A toy's flat wing needs two small arms that join it to its hinge shaft. With two wings that makes 80,000 arms a year. The shaft's axis is the datum, X pointing outward along the wing.

- Shaft: 2.0 mm steel.
- Wing: 2.5 mm sheet with its middle plane on the axis. Its root edge is at X 4.5, with a notch 2.5 mm deep that grips a 2.5 mm thick arm by its faces.
- The other wing's shaft is parallel, 8.6 mm away, with an equal arm on it at the same station.
- Body plates lie 8 mm above and below the axis, out to about X 4.7.
- The wing swings from 10° below level to 25° above.
- Normal load is about 3 N across the shaft; forcing the handle with a wingtip held gives 25 N.
- A child pushes it on, with no glue or tool.

The arm must hold a thin sheet against up-and-down loads and leave the hinge axis in the sheet's middle. A fork does both: one jaw lies on the wing and one under it. It is laser-cut from 2.5 mm plywood, which also suits the wing's notch.

The eye has a radius of 4. Two of them on shafts 8.6 apart pass with 0.6 between. The arm is 8 high throughout, and at 25° up it still clears the upper body plate by about 1.3. The shaft's hole is 2.2.

The fork starts at X 7, where the wing's notch ends, and runs to 16.5. It narrows from 2.5 to 2.4, so the tips pinch the sheet, and 0.4 radii lead it on.

Each jaw is 2.75 deep. At 3 N it bends at 3 × 7 / 3.15, about 7 MPa. At 25 N this becomes some 56 MPa, which plywood may not stand. The arm is the piece that may crack in abuse.

CAD program (FreeCAD, mm):

```python
"""Hinge arm."""

import FreeCAD as App
import Part
from FreeCAD import Vector

NOMINAL_PLY = 2.5  # model maker's basswood plywood
PLY_OVER = 0  # set to each batch as measured, -0.15 to 0.15; only the plywood pieces follow it
PLY = NOMINAL_PLY + PLY_OVER
TAB_LEAD = 0.4  # radius inside the jaws' tips that leads the fork onto the wing
RUNNING_HOLE = 2.2
WING_ROOT = 4.5
ARM_EYE_RADIUS = 4
ARM_LENGTH = 16.5
FORK_ROOT = WING_ROOT + PLY  # arm and wing are halved into each other, and meet here
FORK_GRIP = 0.1  # the jaws' tips stand this much closer than the wing is thick

# A fork: one jaw lies on the wing and one under it
mouth = PLY - FORK_GRIP
eye = Part.Arc(
    Vector(0, ARM_EYE_RADIUS, 0),
    Vector(-ARM_EYE_RADIUS, 0, 0),
    Vector(0, -ARM_EYE_RADIUS, 0),
).toShape()
jaws = Part.makePolygon([
    Vector(0, -ARM_EYE_RADIUS, 0),
    Vector(ARM_LENGTH, -ARM_EYE_RADIUS, 0),
    Vector(ARM_LENGTH, -mouth / 2, 0),
    Vector(FORK_ROOT, -PLY / 2, 0),
    Vector(FORK_ROOT, PLY / 2, 0),
    Vector(ARM_LENGTH, mouth / 2, 0),
    Vector(ARM_LENGTH, ARM_EYE_RADIUS, 0),
    Vector(0, ARM_EYE_RADIUS, 0),
])
outline = Part.Wire([eye] + jaws.Edges)
arm = Part.Face(outline).extrude(Vector(0, 0, PLY))

tips = [
    e for e in arm.Edges
    if e.BoundBox.ZLength > PLY / 2
    and abs(e.CenterOfMass.x - ARM_LENGTH) < 0.001
    and abs(e.CenterOfMass.y) < PLY
]
arm = arm.makeFillet(TAB_LEAD, tips)
arm = arm.cut(Part.makeCylinder(RUNNING_HOLE / 2, PLY + 2, Vector(0, 0, -1)))

result = arm
Part.show(result)
```
